After its turns round a drum, the tether of an underwater ROV still pulls with about 19 N. A small clamp must hold that tail without crushing the signal pair inside.
- Cable: 5 mm across, soft jacket, lying on the seat along x through the datum, which is the seat's centre.
- Seat: flat, 20 mm along x and 40 mm along y, corners rounded to 5 mm.
- Screws: two M5 at y = ±12, from above, with 10 mm washers.
- The jacket may be squeezed by a fifth of its diameter, no more, however hard the screws are tightened.
- The cable leaves both ends slightly aslant at times.
- Up to 20 mm of height is free.
- Sea water. 12 a year.

The squeeze must not depend on the fitter's hand, so the block seats solidly on its base and the groove alone sets the grip. The groove is 4 mm deep for a 5 mm cable: a squeeze of a fifth. It is 5.3 mm wide with a round roof, which spreads the pressure on the jacket.

The block covers the seat, 20 × 40 mm, and is 12 mm high. That leaves 8 mm of PA12 over the cable, stiff enough to bridge the 24 mm between the screws at so small a load. The groove's ends are rounded to 2 mm, so a slanting cable meets no sharp corner.

Powder printing gives groove, rounded ends and 5.5 mm holes in one step, and nylon doesn't mind the sea.

The part in CadQuery (millimetres):

```python
"""Tether grip."""

import cadquery as cq

PLAY = 0.3                          # across a printed seat
CLEAR = {2: 2.4, 2.5: 2.9, 3: 3.4, 4: 4.5, 5: 5.5, 6: 6.6, 8: 9}
TETHER_D = 5
GRIP_SIZE = (20, 40, 12)
GRIP_SCREW = 12
GRIP_SQUEEZE = 1

slot = (
    cq.Workplane("YZ")
    .slot2D(2 * (TETHER_D - GRIP_SQUEEZE), TETHER_D + PLAY, 90)
    .extrude(GRIP_SIZE[0], both=True)
)

grip = (
    cq.Workplane("XY")
    .box(*GRIP_SIZE, centered=(True, True, False))
    .edges("|Z")
    .fillet(5)
    .cut(slot)
)

# the slot's mouths, at both ends
grip = (
    grip.faces("<X or >X")
    .edges(cq.selectors.BoxSelector(
        (-GRIP_SIZE[0], -TETHER_D, 0.1),
        (GRIP_SIZE[0], TETHER_D, GRIP_SIZE[2] - 1),
    ))
    .fillet(2)
)

grip = (
    grip.faces(">Z")
    .workplane(origin=(0, 0, 0))
    .pushPoints([(0, s * GRIP_SCREW) for s in (-1, 1)])
    .hole(CLEAR[5])
)

result = grip
```
